Two bevel pinions in a car's differential turn on this shaft, which a rotating case drags round by its ends; 100,000 are needed a year. Measured from its middle, the pinions' 16 mm bores reach from 22 to 41 mm on each side and push with up to 24.6 kN at 28.5 mm, in opposite directions and square to the case's axis; dished washers follow, and then the case's 16 mm bores run from 42.3 to 54 mm. A 6 mm pin, parallel to the case's axis, must pass through it at 47 mm on one side to lock it, and the pinions, which spin in bends, get no oil but what splashes onto the shaft between them.

The case holds each end with 1,400 / (2 x 0.0474) = 14.8 kN, centred 47.4 mm out. The bending moment under a pinion is then 14.8 x (47.4 - 28.5) = 280 N·m, or about 720 MPa on the flatted section's 388 mm³. Soft steel would yield, so the shaft is 16MnCr5, case-hardened and ground.

It is 15.95 mm in diameter, 0.05 mm free in the pinions. Electroless nickel takes up 0.01 mm of that and keeps the pinions from galling.

Two flats, 13 mm apart, lead oil under the pinions. They face along the case's axis, away from the load, and the pin keeps them there. They end 42 mm out, so oil reaches the washers while the shaft stays fully round in the case's bores.

The pin's hole is 6.2 mm, so the pin passes freely. The length of 107 mm keeps the ends inside the case, and both are chamfered 1 mm for entry.

The model, in OpenSCAD:

```openscad
// Cross shaft.

$fn = 96;

SHAFT_BORE = 16;
SHAFT_FLATS = 13;
SHAFT_L = 107;
FLAT_L = 84;
SHAFT_EDGE = 1;
CROSS_HOLE = 6.2;
SHAFT_PLAY = 0.05;
PIN_X = -47;
SHAFT_D = SHAFT_BORE - SHAFT_PLAY;

module shaft() {
    rotate([0, 90, 0])
        hull() {
            cylinder(d = SHAFT_D, h = SHAFT_L - 2 * SHAFT_EDGE, center = true);
            cylinder(d = SHAFT_D - 2 * SHAFT_EDGE, h = SHAFT_L, center = true);
        }
}

module flat() {
    translate([-FLAT_L / 2, -SHAFT_BORE / 2, SHAFT_FLATS / 2])
        cube([FLAT_L, SHAFT_BORE, SHAFT_BORE]);
}

module cross_hole() {
    translate([PIN_X, 0, 0])
        cylinder(d = CROSS_HOLE, h = 2 * SHAFT_BORE, center = true);
}

difference() {
    shaft();

    // Two flats lead oil under the pinions and out to their washers
    flat();
    mirror([0, 0, 1]) flat();

    cross_hole();
}
```
